Please design the link between a rope end and the corner fork of a flying camera's carrier; we need 80 a year. Measure from the fork's pin. It is 6 mm thick and runs in a wrapped bush, 8 mm outside and 15 mm long, that sits in your part. The fork is 16 mm wide inside and 20 mm high, with the pin at mid-height. Its floor lies 11 mm behind the pin, with 3.3 mm corner radii, and its cheeks end 10 mm in front of it.

The link must swing 55° up and down, and stop solidly before 65° so a slack rope can't fold onto the carrier. At its outer end the rope's socket turns on a 5 mm bolt, square to the pin, 90° to either side. The socket's tang is 8 mm thick and 13 mm wide, and its tapered end stays within 8 mm of the bolt's axis; its 16 mm round body starts 13 mm in front. The rope pulls 890 N, sometimes in drizzle.

The neighbours decide this shape more than the load does. I mill it from 7075, 15.6 mm thick, which leaves 0.2 mm a side in the fork.

Round the pin the nose has an 8 mm radius, so it turns 3 mm clear of the fork's floor and 0.8 mm clear of its corner radii. Behind the shoulders the flanks run at 34° to the centre line. Just below the shoulders, the flanks meet the floor's corner radii near 60°, and that is the stop.

The bolt lies 25 mm from the pin. With the link level and the socket turned 90°, its body then clears the fork's cheeks by 25 - 8 - 10 = 7 mm. The slot is 8.4 mm wide and ends 10 mm behind the bolt, 2 mm clear of the tang's tip.

That leaves cheeks of 8.8 mm. Beside the 5.1 mm bolt hole they carry 890 / (2 x 8.8 x 10.5) = 5 MPa, so nothing needs to be thicker.

CAD program (build123d, mm):

```python
"""Rope knuckle."""

import math
from collections import namedtuple
from build123d import *

PITCH = {2.5: 0.45, 3: 0.5, 4: 0.7, 5: 0.8, 6: 1, 9: 0.5}
BUSH_OD = 8
FORK_FILLET = 3.3
KNUCKLE_T, KNUCKLE_HIGH, KNUCKLE_TAIL, KNUCKLE_FLANK, KNUCKLE_LONG = 15.6, 26, 8, 34, 32.5
SWIVEL_X = 25
SWIVEL_PIN = 5
TANG_T = 8
TANG_PLAY = 0.4
Hole_ = namedtuple("Hole_", "at along d depth kind", defaults=["drill"])  # kind: drill, blind, ream, tap or blind tap


def rod(d, a, b):
    a, b = Vector(a), Vector(b)
    return Solid.make_cylinder(d / 2, (b - a).length, Plane(a, z_dir=b - a))


def drill(holes):
    """Cuts these holes into the part that is being built; under a blind thread the core hole runs on for two pitches."""
    for h in holes:
        at, along = Vector(h.at), Vector(h.along).normalized()
        add(rod(h.d, at, at + along * h.depth), mode=Mode.SUBTRACT)
        if h.kind == "blind tap":
            add(rod(h.d - PITCH[h.d], at, at + along * (h.depth + 2 * PITCH[h.d])), mode=Mode.SUBTRACT)


KNUCKLE_HOLES = [Hole_((0, 0, KNUCKLE_T / 2), (0, 0, -1), BUSH_OD, KNUCKLE_T, "ream"), Hole_((SWIVEL_X, KNUCKLE_HIGH / 2, 0), (0, -1, 0), SWIVEL_PIN + 0.1, KNUCKLE_HIGH)]

tail = KNUCKLE_TAIL / math.sin(math.radians(KNUCKLE_FLANK))  # the wedge's flanks stop the lift on the fork's floor
shoulder = KNUCKLE_HIGH / 2 / math.tan(math.radians(KNUCKLE_FLANK)) - tail
with BuildPart() as knuckle:
    with BuildSketch() as side:
        Polygon((-tail, 0), (shoulder, -KNUCKLE_HIGH / 2), (KNUCKLE_LONG, -KNUCKLE_HIGH / 2), (KNUCKLE_LONG, KNUCKLE_HIGH / 2), (shoulder, KNUCKLE_HIGH / 2), align=None)
        fillet(side.vertices().sort_by(Axis.X)[0], KNUCKLE_TAIL)
        fillet(side.vertices().group_by(Axis.X)[-1], 2)
        with Locations((SWIVEL_X - 10, 0)):
            RectangleRounded(KNUCKLE_LONG, TANG_T + TANG_PLAY, FORK_FILLET, align=(Align.MIN, Align.CENTER), mode=Mode.SUBTRACT)
    extrude(amount=KNUCKLE_T / 2, both=True)
    drill(KNUCKLE_HOLES)

result = knuckle.part
```
